- A steel trip latch, 8 mm thick, swings to and fro at each operation of a circuit breaker. A buffer at each end of its swing has to stop it softly and set where it rests.
- Each buffer sits on the end of a steel stud, 8 mm in diameter and 7 long, with a shoulder of 12 behind it. Nothing holds the buffer at the stud's free end. The latch's thickness is centred on the buffer's length.
- The latch's flat edge must come to rest 7 mm from the stud's axis.
- At one buffer that edge touches 30 mm from the latch's pivot. There the latch has to swing 1 degree past its catch, or the catch can't snap back.
- Blow: about 0.45 J (0.1 kg at 3 m/s), an estimate to be tested.
- Greased pivots close by, warm cubicle, 10,000 operations.
- 50,000 a year.

A plain ring does this, on a stud whose shoulder is turned down next to it: 14 mm outside, so that the latch rests 7 from the stud's axis, and 7 long to cover the stud's end.

The outside diameter matters most. One degree at 30 mm from the pivot is only 0.5 mm, so a ring that stood 0.5 prouder would keep the latch from clearing its catch.

The bore is 7.4 for a stud of 8. Stretched by 8 percent, the ring grips without glue or a clip, and the shoulder behind it sets its place. The stretch also makes it stand about 0.2 mm prouder, which still leaves 0.3 of that 0.5. About 3 mm of rubber remain between the latch and the stud's end. Being round, it needs no aligning, and may creep round the stud without harm.

A shoulder of 12 right up to the ring would be too near, though. The latch is 8 thick and the ring 7 long, so the latch overhangs the shoulder by 0.5, and would stand only 1.2 from its steel. In that 1.2 the ring takes about 0.2 J by a rough sum (390 N at the end, x 1.2 mm / 2.5). Even if a quick blow doubles its stiffness, 0.45 J would drive the latch onto steel. So I have asked the stud's designer to turn the shoulder down from 12 to 10 over the 2 mm next to the ring: the overhang and the latch's side play of 0.4 take up 0.9 of them. That leaves 2.2 above the steel, in which the ring takes about 0.9 J, and the step still sets the ring's place. The ring itself stays plain, and the model below holds only the ring.

I chose NBR because grease from the pivots will reach it, and natural rubber would swell. Its hardness is 90 Shore A. The ring is pressed in a mould parted at half its length.

The model, in build123d:

```python
"""Latch buffer."""

from functools import cache
from build123d import *

PIN_D = 8
LATCH_BUFFER_D = 14
LATCH_BUFFER_L = 7


def outline(*corners):
    """A polygon of corners (u, v), or (u, v, radius) where they are rounded."""
    if sum(p[0] * q[1] - q[0] * p[1] for p, q in zip(corners, corners[1:] + corners[:1])) < 0:
        corners = corners[::-1]
    with BuildSketch(mode=Mode.PRIVATE) as sketch:
        Polygon(*[c[:2] for c in corners], align=None)
        for corner in corners:
            if corner[2:]:
                fillet(sketch.vertices().sort_by_distance((*corner[:2], 0))[0], corner[2])
    return sketch.sketch


def stepped(start, *steps, bore=0, edge=0.4):
    """A turned shape along z: steps (diameter, z of its end), with both ends chamfered."""
    corners, z = [], start
    for d, end in steps:
        corners += [(d / 2, z), (d / 2, end)]
        z = end
    (a, _), (b, _) = corners[0], corners[-1]
    if edge:
        corners = [(a - edge, start), (a, start + edge), *corners[1:-1], (b, z - edge), (b - edge, z)]
    revolve(Plane.XZ * outline((bore / 2, start), *corners, (bore / 2, z)), Axis.Z)


@cache
def make_tube(bore, outside, length):
    with BuildPart() as tube:
        stepped(0, (outside, length), bore=bore, edge=0)
    return tube.part


result = make_tube(PIN_D - 0.6, LATCH_BUFFER_D, LATCH_BUFFER_L)
```
